- Body of a switchable magnet bar. It leads flux from five cells to pole shoes under its two long sides.
- Datum: centre of the underside, X along the bar, Y outboard.
- Cells at 57 mm pitch, from below: 1.5 mm closure, fixed magnet 50 x 20 mm, 0.5 mm disc, turning magnet 50 x 20 mm, then a 50.7 mm guide ring, 4.5 mm high, that runs in the wall.
- A 6 mm pin from outboard, at Z = 15, keys each fixed magnet against 4 N m.
- Shoes: M6 at X = ±28.5 and ±85.5, 6 mm dowels at ±98, all at Y = ±27.
- Cap: M8 at (±85.5, ±25), dowels at (-28.5, 27) and (139, 27).
- End blocks, 296 mm apart: M6 at Y = ±26.5, Z = 7 and 31; dowels at Z = 19.
- Pull: 11 kN, half at each end.
- 400 a year.

The housing must carry flux down each side and keep the sides magnetically apart. Mild steel does the first cheaply. For the second, a 16 mm slot runs along the middle, 292 mm long, and stops 8 mm above the underside. What still joins the sides is the 6.7 mm webs between the bores and the thin ends. They saturate and pass only about 1 mWb of the cells' 13.

Keeping it in one piece lets all five bores be cut in one set-up, so their pitch holds for whatever couples the rotors. The cell stack adds up to 46.5 mm, hence a height of 47 mm.

The bores are 50.3 mm for the bonded magnets. The top 25.5 mm is opened to 50.8 mm, where the guide ring needs running room and the turning magnet must stay off the wall. With a width of 71 mm the walls are still 10 mm thick at the bores, enough to hold the key pins. The block is milled and bored, then nickel plated against rust.

The model, in CadQuery:

```python
"""Magnet housing."""

import cadquery as cq

LEAD_IN = 0.5
PIN_PRESS = 0.02
REAM_STOCK, REAM_ROOM = 0.2, 1  # a reamed hole is drilled so much smaller and deeper
PITCH = {3: 0.5, 4: 0.7, 6: 1, 8: 1.25, 12: 1.75}
TAP_DRILL = {3: 2.5, 4: 3.3, 6: 5, 8: 6.8, 12: 10.2}
DOWEL_D = 6
DOWEL_DEPTH = 9
BAR_L, BAR_W, BAR_CHAMFER = 296, 71, 1.5
SHOE_T = 12
HOUSING_H = 47
CAP_Z = SHOE_T + HOUSING_H
MODULE = 1.5
TEETH = 38
CELL_PITCH = MODULE * TEETH
CELLS = [k * CELL_PITCH for k in range(-2, 3)]
BORE_D = 50.3
ROTOR_BORE_D = 50.8
MAGNET_H = 20
SLOT_L, SLOT_W, BRIDGE_H = 292, 16, 8  # parts the north side from the south but for thin bridges
CLOSURE_T = 1.5
FIXED_Z = SHOE_T + CLOSURE_T
ROTOR_BORE_DEPTH = CAP_Z - FIXED_Z - MAGNET_H
KEY_PIN_D, KEY_PIN_L, KEY_PIN_Z = 6, 14, 27  # through the outboard wall into the notch of each fixed magnet
CAP_SCREWS = [(s * 1.5 * CELL_PITCH, y) for y in (25, -25) for s in (-1, 1)]
CAP_DOWELS = [(x, 27) for x in (-CELL_PITCH / 2, 139)]
SHOE_Y = 27  # line of a shoe's screws and dowels
SHOE_SCREWS = [(k * CELL_PITCH, SHOE_Y) for k in (-1.5, -0.5, 0.5, 1.5)]
SHOE_DOWELS = [(x, SHOE_Y) for x in (-98, 98)]
BLOCK_SCREWS = [(y, z) for z in (19, 43) for y in (-26.5, 26.5)]
BLOCK_DOWELS = [(y, 31) for y, _ in BLOCK_SCREWS[:2]]
M6_DEPTH, M8_DEPTH = 13, 17  # blind threads in the housing


def both_sides(points):
    return [(x, s * y) for s in (1, -1) for x, y in points]


def top(z):
    return cq.Plane(origin=(0, 0, z), xDir=(1, 0, 0), normal=(0, 0, 1))


def under(z=0):
    """A face that looks down."""
    return cq.Plane(origin=(0, 0, z), xDir=(1, 0, 0), normal=(0, 0, -1))


def drill(body, face, points, d, depth=None):
    return body.copyWorkplane(cq.Workplane(face)).pushPoints(points).hole(d, depth)


def blind_thread(body, face, points, d, depth):
    body = drill(body, face, points, d, depth)
    return drill(body, face, points, TAP_DRILL[d], depth + 3 * PITCH[d])


def seat(body, face, points, d, depth):
    """A reamed or bored hole with its lead-in."""
    return (
        body.copyWorkplane(cq.Workplane(face))
        .pushPoints(points)
        .cskHole(d, d + 2 * LEAD_IN, 90, depth)
    )


def blind_seat(body, face, points, d, depth):
    body = seat(body, face, points, d, depth)
    return drill(body, face, points, round(d - REAM_STOCK, 1), depth + REAM_ROOM)


housing = (
    cq.Workplane("XY")
    .box(BAR_L, BAR_W, HOUSING_H, centered=(True, True, False))
    .edges("|Z")
    .chamfer(BAR_CHAMFER)
)

cells = [(x, 0) for x in CELLS]
cap_face = top(HOUSING_H)
housing = drill(housing, cap_face, cells, BORE_D)
housing = seat(housing, cap_face, cells, ROTOR_BORE_D, ROTOR_BORE_DEPTH)
housing = blind_thread(housing, cap_face, CAP_SCREWS, 8, M8_DEPTH)
housing = blind_seat(housing, cap_face, CAP_DOWELS, DOWEL_D - PIN_PRESS, DOWEL_DEPTH)

housing = housing.cut(cq.Workplane(top(BRIDGE_H)).slot2D(SLOT_L, SLOT_W).extrude(HOUSING_H))

key_face = cq.Plane(origin=(0, BAR_W / 2, KEY_PIN_Z - SHOE_T), xDir=(1, 0, 0), normal=(0, 1, 0))
housing = seat(housing, key_face, cells, KEY_PIN_D - PIN_PRESS, KEY_PIN_L)

housing = blind_thread(housing, under(), both_sides(SHOE_SCREWS), 6, M6_DEPTH)
housing = blind_seat(housing, under(), both_sides(SHOE_DOWELS), DOWEL_D - PIN_PRESS, DOWEL_DEPTH)

for side in (1, -1):
    end_face = cq.Plane(origin=(side * BAR_L / 2, 0, -SHOE_T), xDir=(0, side, 0), normal=(side, 0, 0))
    housing = blind_thread(housing, end_face, BLOCK_SCREWS, 6, M6_DEPTH)
    housing = blind_seat(housing, end_face, BLOCK_DOWELS, DOWEL_D - PIN_PRESS, DOWEL_DEPTH)

result = housing
```
